Reducer, frameless motor and brake of a robot's wrist joint need one carrier, so that they can be slid into the housing as a unit. Depths count from the reducer's seating face: its Ø50 body reaches to 19 mm, and its flange has eight M3 screws on Ø64, where the housing also holds a Ø2 dowel. The stator, Ø50, lies from 29 to 37, with its Ø46.8 end winding to 41. The shaft's rear bearing, 17 x 26 x 5, starts at 42.5, and a brake with a Ø58 flange bolts on at 48.5 by three M2.5 on Ø52. The housing is bored Ø70.4 down to a threaded shelf at 3 mm, and Ø58.4 beyond. Three motor leads of 1.1 mm must get out to the rear, by a 5 mm wide slot in the brake's flange that runs from Ø42 to its rim. Seen from the reducer, the slot lies 36° anticlockwise from the dowel, and the first of the brake's screws 60°. The rotor's air gap is 0.6 mm, and 55 N m pass from reducer to housing in an emergency stop. 600 a year.

What matters most is that the rotor runs true in its 0.6 mm gap. So one bore of Ø50.05 takes both the reducer's body and the bonded stator, and the bearing's seat is turned on the same axis. Turning from 6061-T6 bar gives all of this, and drilling finishes it.

A step to Ø47.6 stops the stator at its depth and clears the winding by 0.4 mm. The floor is 6 mm thick: 5 for the bearing and 1 for the lip that holds it.

Outside it is Ø58, which passes the shelf with 0.2 mm all round and leaves a 4 mm wall round the stator. The brake's M2.5 threads go into the floor. Nothing may stand out at the side, so the leads leave through a Ø5 hole in the floor.

The 3 mm flange is clamped between reducer and shelf by the eight M3 screws, so the 55 N m go straight through it. A Ø2 dowel hole sets its angle.

CAD program (CadQuery, mm):

```python
"""Small motor cup. z points to the reducer, whose seating face lies at z = 29; the brief's depths count down from there."""

import math
import cadquery as cq

LEAD_IN = 0.5
SLIP = 0.04
BOND = 0.05
PIN_FIT = 0.02  # a dowel's hole is reamed so much over size where it slips

mouth = 35.2
case_z = 29  # the reducer's flange seats here
case_r = 25  # the reducer's body radius below
case_screws = (8, 32)  # count, radius
pin = 2  # diameter of the dowel of the motor cup
cup = 29
cup_flange = 3
motor = (0, 8, 4, 1.6)  # top of the stack, stack, end winding, rim
rotor_bearing = (17, 26, 5)  # bore, outside, width
posts = (26, 2.5)  # standoffs: radius, thread
lead_hole = 5

shelf_z = case_z - cup_flange
stack_z = motor[0] - motor[1]
floor_z = stack_z - motor[2] - 1.5
brake_z = floor_z - rotor_bearing[2] - 1
lead_r = case_r - motor[3] - 0.8

BRAKE_FLANGE = 2
STUD_L = 6
PITCH = 0.45  # M2.5
TAP_DRILL = 2.05  # M2.5
CLEAR = 3.4  # M3
POINT = 0.3  # height of a drill's point over its diameter
POST_ANGLES = (60, 180, 300)
LEAD_ANGLE = 36


def polar(r, angle, z=0):
    return (r * math.cos(math.radians(angle)), r * math.sin(math.radians(angle)), z)


def spin(points):
    """Revolves a half section of (radius, height) points about the z axis."""
    return cq.Workplane("XZ").polyline(points).close().revolve(360, (0, 0, 0), (0, 1, 0))


def drill(d, depth, tap=0, thread=0):
    """A drilled hole, upwards from the origin: plain or tapped to a depth."""
    r = d / 2
    steps = [(tap / 2, -1), (tap / 2, thread), (r, thread)] if tap else [(r, -1)]
    return spin([(0, -1), *steps, (r, depth), (0, depth + POINT * d)])


bore = case_r + BOND / 2
step = case_r - motor[3] + 0.4
bearing = rotor_bearing[1] / 2 + BOND / 4

part = spin([
    (bearing - 1.5, brake_z),
    (cup - LEAD_IN, brake_z),
    (cup, brake_z + LEAD_IN),
    (cup, shelf_z),
    (mouth - SLIP, shelf_z),
    (mouth - SLIP, case_z),
    (bore + LEAD_IN, case_z),
    (bore, case_z - LEAD_IN),
    (bore, stack_z),
    (step, stack_z),
    (step, floor_z),
    (bearing + 0.3, floor_z),
    (bearing, floor_z - 0.3),
    (bearing, brake_z + 1),
    (bearing - 1.5, brake_z + 1),
])

# the flange's screws straddle the x axis, and its dowel lies on it
count, r = case_screws
flange = cq.Workplane("XY", origin=(0, 0, case_z))
part = (
    part.copyWorkplane(flange)
    .polarArray(r, 180 / count, 360, count)
    .hole(CLEAR, cup_flange + 0.1)
    .copyWorkplane(flange)
    .pushPoints([(r, 0)])
    .hole(pin + PIN_FIT, cup_flange + 0.6)
)

thread = STUD_L - BRAKE_FLANGE + 1
post = drill(TAP_DRILL, thread + 2.5 * PITCH, posts[1], thread)
for a in POST_ANGLES:
    part = part.cut(post.translate(polar(posts[0], a, brake_z)))

# The motor's leads leave by the floor, so that nothing stands out of the cartridge's side.
lead = drill(lead_hole, floor_z - brake_z + 0.5)
part = part.cut(lead.translate(polar(lead_r, LEAD_ANGLE, brake_z)))

result = part
```
